This plate carries a 5 kg motor and fan wheel, 400 mm across, in a ceiling unit, and must come out downward between feet 535 mm apart. From the motor's axis, x runs along the housing: M5 threads in the bearers above are at x ±32 and ±200, y ±254, and the bearers' upturned lips stand at y ±238.5. The motor has a 44 mm boss that passes through, and four M6 threads on a radius of 45 mm at 45°. A stiffening rib below is riveted at x ±32, y ±70, ±130 and ±190 with 3.2 mm rivets. The wheel runs 2.5 mm from a fixed inlet ring, so it must be centred at assembly. Air falls past the plate's ends to the filter, as far as ledges at x ±477.5; an 8 mm motor lead needs a tie near (205, −165). Yearly need: 2,000.

The feet set the width: 528 mm passes the 535 mm opening with 3.5 mm a side and still reaches the screws at y ±254. The length is 460 mm, 30 mm past the wheel at each end. That leaves 247 mm to each ledge for the air.

With a rib below, 1.5 mm 5052 is stiff enough and light to lift out. The two ends are folded up by 20 mm to stiffen the free edges. These flanges are 472 mm long, so they stand between the bearers' lips with 2.5 mm a side.

All eight bearer screws pass through 6.6 mm holes, which give an M5 screw 0.8 mm of play each way to centre the wheel. The motor's boss has a 46 mm hole. Two 4 mm holes, 10 mm apart, take a cable tie for the lead. Everything is lasered in the flat, then bent twice.

The model, in build123d:

```python
"""Motor plate."""

from build123d import *

T = 1
PLATE_T = 1.5
RIVET_HOLE = 3.4
M6_HOLE = 6.6
LENGTH = 1175
FLANGE = 20
BEARER_XS = [100 * i for i in range(-2, 3)]
SCREW_Y = 254
PLATE_L, PLATE_W, PLATE_FLANGE_L = 460, 528, 472
RIB_ROW = 32
RIB_RIVETS = [(sx * RIB_ROW, sy * y) for sx in (-1, 1) for sy in (-1, 1) for y in (70, 130, 190)]
RIB_SCREWS, CORNER_SCREWS = ([(sx * x, sy * SCREW_Y) for sy in (-1, 1) for sx in (-1, 1)] for x in (RIB_ROW, BEARER_XS[-1]))
MOUNT_R = 45
BOSS_D = 44
PLATE_TIE = (205, -165)
TIE_HOLE = 4
TIE_PITCH = 10
BASE = (Align.CENTER, Align.CENTER, Align.MIN)
MOUNTS = PolarLocations(MOUNT_R, 4, 45).locations


def folded(plane, corners, t=T, radius=None):
    """Section of a sheet with square bends, through its outside corners, anticlockwise."""
    outer, radius = [Vector(c) for c in corners], radius or 2 * t
    inward = [Vector(0, 0, t).cross((b - a).normalized()) for a, b in zip(outer, outer[1:])]
    inner = [c + before + after for c, before, after in zip(outer, [Vector(), *inward], [*inward, Vector()])]
    with BuildSketch(plane) as section:
        Polygon(*outer, *inner[::-1], align=None)
        for bends, r in ((inner[1:-1], radius - t), (outer[1:-1], radius)):
            fillet([section.vertices().sort_by_distance(c)[0] for c in bends], r)
    return section.sketch


def channel(plane, half, back, edge, t=T):
    """Section of a U that is symmetric about the plane's y axis."""
    x = half if back > edge else -half
    return folded(plane, [(x, edge), (x, back), (-x, back), (-x, edge)], t)


def holes(plane, points, d=RIVET_HOLE):
    """Holes square to a plane, through every wall."""
    with BuildPart(plane) as tool:
        with Locations(*points):
            Cylinder(d / 2, LENGTH)
    return tool.part


def motor_holes():
    """Shared by plate and rib. The M5 screws at the ends have the play to centre the wheel on the inlet ring."""
    with BuildPart() as tool:
        for d, places in [(BOSS_D + 2, [(0, 0)]), (M6_HOLE, MOUNTS + RIB_SCREWS), (RIVET_HOLE, RIB_RIVETS)]:
            add(holes(Plane.XY, places, d))
    return tool.part


with BuildPart() as p:
    extrude(channel(Plane.XZ, PLATE_L / 2, 0, FLANGE, PLATE_T), PLATE_FLANGE_L / 2, both=True)
    Box(PLATE_L - 6 * PLATE_T, PLATE_W, PLATE_T, align=BASE)
    add(motor_holes(), mode=Mode.SUBTRACT)
    add(holes(Plane.XY, CORNER_SCREWS, M6_HOLE), mode=Mode.SUBTRACT)
    with Locations(PLATE_TIE), GridLocations(0, TIE_PITCH, 1, 2):
        Hole(TIE_HOLE / 2)

result = p.part
```
